- Covers the top of a small upright ball guide and keeps the guide's block from being pushed off its rail.
- Datum: top of the column, middle of the face that carries the rail; x to the right, y toward the block, z up.
- Column: x from -6.5 to 6.5, y from -8 to 0, its top left edge chamfered 1.5. Its left side has M2 threads at y = -4.5, z = -10 and -15.5.
- Block: 17 wide, centred on x = 0, from y = 0.5 to 7. Its top works between z = -2.1 and -0.6 and must never pass z = 0, where the rail ends.
- A moving plate stands at y = 5 and beyond, to the right of x = 7.5.
- Two more things move with the block, above the column. At their lowest they are a screw head 5.5 across at x = 13, z = 4.2, from y = 2 to 5, and a 3 mm pin at x = 1.5, z = 5, from y = -1 to 7.
- The only load is a hand pushing the block up.
- Indoors, dry. 40 a year.

A cap over the column can do both jobs: its roof is the block's upper stop. The roof's underside rests at z = 0 and reaches forward to y = 4.5. That puts 4 mm of it over the block and still leaves 0.5 mm to the moving plate. At 1.5 mm thick it stays 0.9 mm clear of the screw head and 2 mm under the pin.

The block is wider than the column. On the right the cover's inside goes out to 9.5, 1 mm clear of the block. On the left the wall lies against the column for the screws, so it is cut away in front of y = 0 to let the block pass.

Acetal mills cleanly with 1.5 mm walls, needs no coating and will not mark the guide if the block is pushed against it. For 40 a year a mould would not pay. The inside corners have a 1.6 mm cutter radius, which the column's chamfered edge clears. Two M2 screws from the left hold the cover, and it comes off without disturbing the guide.

The model, in FreeCAD:

```python
"""Column cover."""

import FreeCAD as App
import Part
from FreeCAD import Vector

X = Vector(1, 0, 0)
CLEAR = {2: 2.4, 2.5: 2.9, 3: 3.4, 5: 5.5}
CORNER = 0.5  # chamfer on the cover's top left and top right edges
SEAT_R = 1.6
COLUMN_W = 13
COLUMN_T = 8
COLUMN_H = 45
COVER_H, COVER_WALL, COVER_REACH, COVER_SIDE = 24, 1.5, 4.5, 9.5
COVER_HOLES = [Vector(-COLUMN_W / 2, -4.5, z) for z in (-15.5, -10)]  # from the column's top


def span(u, v, y, radius=0):
    """A block from u[0] to u[1] in x, v[0] to v[1] in z and y[0] to y[1] in y."""
    block = Part.makeBox(u[1] - u[0], y[1] - y[0], v[1] - v[0], Vector(u[0], y[0], v[0]))
    if radius:
        block = block.makeFillet(radius, [e for e in block.Edges if e.BoundBox.YLength > 1])
    return block


cover = span(
    (-COLUMN_W / 2 - COVER_WALL, COVER_SIDE + COVER_WALL),
    (COVER_WALL - COVER_H, COVER_WALL),
    (-COLUMN_T - COVER_WALL, COVER_REACH),
)
top_edges = [
    e for e in cover.Edges
    if e.BoundBox.YLength > 1 and abs(e.CenterOfMass.z - COVER_WALL) < 0.01
]
cover = cover.makeChamfer(CORNER, top_edges)
cover = cover.cut(span((-COLUMN_W / 2, COVER_SIDE), (-COLUMN_H, 0), (-COLUMN_T, 0), SEAT_R))
# the guide's block passes in front of the left wall
cover = cover.cut(span((-COLUMN_W, COVER_SIDE), (-COLUMN_H, 0), (0, COVER_REACH), SEAT_R))
for place in COVER_HOLES:
    cover = cover.cut(Part.makeCylinder(CLEAR[2] / 2, COVER_WALL, place, -X))

result = cover.removeSplitter()
Part.show(result)
```
